We need a shaft to take a gearmotor's torque out of a sealed housing to a belt pulley in pool water. 6,000 a year, two a machine.

Distances are from the motor's front face.
- Motor shaft: 8 across, 17 long, with a flat 3 from its axis. A boss stands 2.5 high round it. A driver reaches in from the side at 11.
- Bearings: two 6802 (15 x 24 x 5), at 21 to 26 and 37 to 42.
- Lip seal: 12 x 26 x 7, at 42.3 to 49.3. It is fitted after the bearings.
- Pulley: acetal, with a bore that tapers 1 : 50 from 10.5 at 51 to 10.0 at 75, and two flats that taper with it to 7 apart. An M4 x 10 screw through its 2.5 end wall draws it on.

Torque peaks at 2.2 N m both ways, at 110 rpm. A belt can pull sideways with 154 N at 69.7. The motor has no other support in front.

The outer end lives in chlorinated water, so the shaft is 316, turned from 17 bar. Journals and seal track are ground.

Diameters step down from the middle so that everything slides on from its own end. A 17 collar spaces the two bearings 11 apart. Inboard, the coupling end is 14.5 and passes through a 15 bearing. Outboard, the seal track is 12, and the pulley's seat is thinner than the seal's lip. A short cone leads the lip up onto its track.

The weakest place in bending is the root of the flats, 7.5 thick: 154 N × 18.7 mm = 2.9 N m, or 35 MPa.

The inner end is bored 8.02 for the motor's shaft, with a 4 hole for a set screw on its flat. The screw's edge works only about 1.25 off the centreline, so 2.2 N m loads it with some 1.8 kN. I'd test that joint first. The outer end has the tapered flats and 10 of M4 thread. It ends at 75, right on the floor of the pulley's bore, so a taper of the bore's own size would leave the screw nothing to draw up, and any slack in the bore would stay. The taper and its flats are therefore 0.03 larger than the bore: the pulley grips 1.5 short of that floor, and the screw draws it home and stretches the acetal by 0.3%.

The model, in CadQuery:

```python
"""Output shaft. Its two bearings are pressed on from the ends, on the bench. It is bored for the motor's shaft, with a set screw on that flat.

The pulley's end, with two flats and an M4 thread, is thinner than the seal's lip, and a cone leads the lip up onto its track.

x runs along the shaft toward the pulley, from the machine's middle: the motor's front face is at x = 159 (MOTOR_X)."""

import cadquery as cq

LANE_X, LANE_W, RIB_W = 211, 10.6, 1.8
LANE_END = LANE_X + 2 * LANE_W + RIB_W
BEARINGS_X = (180, 196)
SEAL_X = 201.3
BEARING_BORE = 15
BEARING_W = 5
JOURNAL_D = BEARING_BORE + 0.005
SHOULDER_D = 17
SEAL_BORE = 12
SEAL_W = 7
NOSE_X = SEAL_X + SEAL_W
SHAFT_D = 8
STUB_GRIP = 0.03  # the seat is so much larger than the pulley's bore, and the screw draws the pulley on by the last 1.5
STUB_D, STUB_AF, STUB_TAPER = 10 + STUB_GRIP, 7 + STUB_GRIP, 1 / 50  # the pulley's seat, at its end
MOTOR_X = 159
MOTOR_SHAFT_L = 17
COUPLING_X, COUPLING_D, SET_SCREW_X, FLAT_X = 163, 14.5, 170, 210
COUPLING_BORE_X, SHAFT_THREAD = MOTOR_X + MOTOR_SHAFT_L + 1.2, 10
STUB_GROWTH = STUB_TAPER * (LANE_END - FLAT_X)


def stub_flats():
    """What the two flats take off the output shaft's tapered end."""
    flats = cq.Workplane("XZ")
    for s in (-1, 1):
        flats = flats.polyline([(FLAT_X, s * (STUB_AF + STUB_GROWTH) / 2), (LANE_END, s * STUB_AF / 2), (LANE_END, s * STUB_D), (FLAT_X, s * STUB_D)]).close()
    return flats.extrude(STUB_D, both=True)


SHAFT_OUTSIDE = [(LANE_END, STUB_D / 2 - 0.6), (LANE_END - 0.6, (STUB_D + 0.6 * STUB_TAPER) / 2), (FLAT_X, (STUB_D + STUB_GROWTH) / 2), (NOSE_X, SEAL_BORE / 2), (BEARINGS_X[1] + BEARING_W, SEAL_BORE / 2),
                 (BEARINGS_X[1] + BEARING_W, BEARING_BORE / 2 - 0.4), (BEARINGS_X[1] + BEARING_W - 0.4, JOURNAL_D / 2), (BEARINGS_X[1], JOURNAL_D / 2), (BEARINGS_X[1], SHOULDER_D / 2)]
SHAFT_INSIDE = [(COUPLING_X, COUPLING_D / 2 - 0.4), (COUPLING_X + 0.4, COUPLING_D / 2), (BEARINGS_X[0] - 0.6, COUPLING_D / 2), (BEARINGS_X[0], JOURNAL_D / 2),
                (BEARINGS_X[0] + BEARING_W, JOURNAL_D / 2), (BEARINGS_X[0] + BEARING_W, SHOULDER_D / 2)]

r, bore, tapped = SHAFT_D / 2, COUPLING_BORE_X, LANE_END - SHAFT_THREAD
shaft = (
    cq.Workplane("XY")
    .polyline([(COUPLING_X, r + 0.4), *SHAFT_INSIDE, *SHAFT_OUTSIDE[::-1],
               (LANE_END, 2), (tapped, 2), (tapped, 1.65), (tapped - 3, 1.65), (tapped - 3.6, 0), (bore + 1.4, 0), (bore, r + 0.01), (COUPLING_X + 0.4, r + 0.01)])
    .close()
    .revolve(360, (0, 0, 0), (1, 0, 0))
)
shaft = shaft.cut(stub_flats())
shaft = shaft.cut(cq.Workplane("XY", origin=(SET_SCREW_X, 0, 0)).circle(4 / 2).extrude(COUPLING_D))

result = shaft
```
